- Seals the joint between an air hood and the inlet of a suction blower in a floor robot.
- Datum: the blower's axis and the hood's flat top.
- Hood: a 32 mm hole; the flat land round it is at least 47.7 mm across.
- Blower: a flat face 1.4 mm above the hood, with a 30 mm inlet.
- The blower hangs on rubber mounts and trembles at 17,000 rpm. The joint must not pass that on to the hood.
- Pressure inside: 2,200 Pa below the room's. Filtered, dry air.
- 300,000 a year.

A stiff seal would bridge the rubber mounts and make the hood hum, so I use soft foam.

The sheet is 2 mm thick and is squeezed into the 1.4 mm gap. That 30 % keeps it in touch as the blower trembles, without lifting it off its mounts.

The ring is 44 mm outside and 32 mm inside. The bore equals the hood's hole and stays 1 mm back from the blower's inlet, so no foam hangs in the air stream. The outside leaves almost 2 mm of the hood's land free, which forgives a ring stuck on slightly off centre. Suction pulls the ring inward with only 0.0022 × π × 32 × 1.4 = 0.3 N, and the glue on the hood holds that easily.

A flat ring needs only a steel-rule die.

The model, in build123d:

```python
"""Fan gasket."""

import math
from build123d import *

DRAFT = 0.6


def discs(d, *centres):
    with BuildSketch() as sketch, Locations(*(centres or [(0, 0)])):
        Circle(d / 2)
    return sketch.sketch


def prisms(sketches, z0, z1, on=Plane.XY, draft=DRAFT):
    """Sketches on a plane, extruded from level z0 to z1; they narrow toward z1 by the draft."""
    way, start = on.z_dir * math.copysign(1, z1 - z0), on.offset(z0)
    solids = []
    for sketch in sketches if isinstance(sketches, list) else [sketches]:
        for face in (start * sketch).faces():
            solid = Solid.extrude(face, way * abs(z1 - z0))
            if draft:
                solid = solid.draft([f for f in solid.faces() if abs(f.normal_at().dot(way)) < 0.01], Plane(start.origin, z_dir=way), draft)
            solids.append(solid)
    return solids


def pad(sketches, z0, z1, on=Plane.XY, draft=DRAFT):
    add(prisms(sketches, z0, z1, on, draft))


with BuildPart() as gasket:
    pad(discs(44) - discs(32), 0, 2, draft=0)

result = gasket.part
```
